- The face of a table clamp that presses on the table's underside without marking it.
- Datum: the outer underside of a steel washer at z 0; z runs up to the table.
- Washer: 25 mm across, 3 mm thick; inside radius 7.5 mm it is dished down by 1.5 mm. The screw's tip stands up to z 2.8 in the middle. The washer can shift 0.15 mm each way on the screw, and the screw up to as much again in its M8 thread.
- The pad stays on the washer when the clamp opens.
- Fully open, the frame's floor lies at z −1.5. Its inside corner, of 7 mm radius, starts 11.3 mm from the axis and ends in a wall at 18.3 mm. The pad must not touch it.
- The feet's underside is then at z 38.5, and a 28 mm table must go between.
- Force 1200 N. 50,000 a year.

PA6 is tough enough to snap on and soft enough for lacquer. The pad is an injection-moulded cap, 33 mm across, which stays 1.8 mm off the frame's wall and puts about 2 MPa on the table at 1200 N. The washer's flat ring loads the nylon with only 3.8 MPa.

The top is at z 6.5, which leaves 32 mm for the table. There is 3.5 mm of nylon over the washer's flat, and a pocket clears the screw's tip by 0.7 mm.

A skirt reaches 0.9 mm below the washer, and its bead catches the edge by 0.4 mm. A groove behind the skirt lets it spring and cores the thick rim. In the mould, the sleeve that forms the groove draws out first, and then the bead strips off the core.

The underside slopes up to the rim. Centred, the pad clears the frame's corner by 0.26 mm, and it can go 0.7 mm sideways before its skirt touches. The play of screw and washer and the pad's own 0.1 mm on the washer come to as much as 0.4 mm, so 0.3 mm is left. That sets the width: a pad 35 mm across would have only 0.05 mm to go sideways, up to 0.35 mm short of room, and could touch the frame with its rim.

CAD program (FreeCAD, mm):

```python
"""Pressure pad. A cap with two rings in its flat top; its bead snaps under the washer and its underside slopes to clear the frame."""

import FreeCAD as App
import Part
from FreeCAD import Vector

PLAY = 0.1
WASHER_D = 25
WASHER_T = 3
DISH_D, DISH = 12, 1.5  # the washer's sunk middle, which lands on the frame's floor
PAD_D, PAD_RINGS, PAD_TOP, PAD_RIM, PAD_ROUND = 33, (22, 15), 6.5, 4.5, 1.2  # the rim clears the frame's corner with all the play to one side
PAD_SKIRT, PAD_BEAD, PAD_RECESS = 0.9, 0.4, 0.5
PAD_WALL, PAD_GROOVE = 1.6, 1.2  # a groove from below cores the rim and lets the skirt spring


def turned(points):
    """A solid of revolution from (r, z) points."""
    outline = Part.makePolygon([Vector(r, 0, z) for r, z in points + points[:1]])
    return Part.Face(outline).revolve(Vector(0, 0, 0), Vector(0, 0, 1), 360)


seat, hollow = WASHER_D / 2 + PLAY, WASHER_T + PAD_RECESS
pad = turned([(0, hollow), (DISH_D / 2, hollow), (DISH_D / 2 + DISH, WASHER_T), (seat, WASHER_T), (seat, 0), (WASHER_D / 2 - PAD_BEAD, -0.3),
              (seat, -PAD_SKIRT), (seat + 0.8, -PAD_SKIRT), (PAD_D / 2, PAD_TOP - PAD_RIM), (PAD_D / 2 - 0.2, PAD_TOP), (0, PAD_TOP)])
pad = pad.makeFillet(PAD_ROUND, [e for e in pad.Edges if isinstance(e.Curve, Part.Circle) and e.Curve.Radius > PAD_D / 2 - 0.5])

root, rim = seat + PAD_WALL, seat + PAD_WALL + PAD_GROOVE
pad = pad.cut(turned([(seat + 0.8, -PAD_SKIRT), (root, WASHER_T), (rim, WASHER_T), (rim + 0.3, -PAD_SKIRT)]))

for ring in PAD_RINGS:
    pad = pad.cut(Part.makeTorus(ring / 2, 0.8, Vector(0, 0, PAD_TOP + 0.6)))

result = pad
Part.show(result)
```
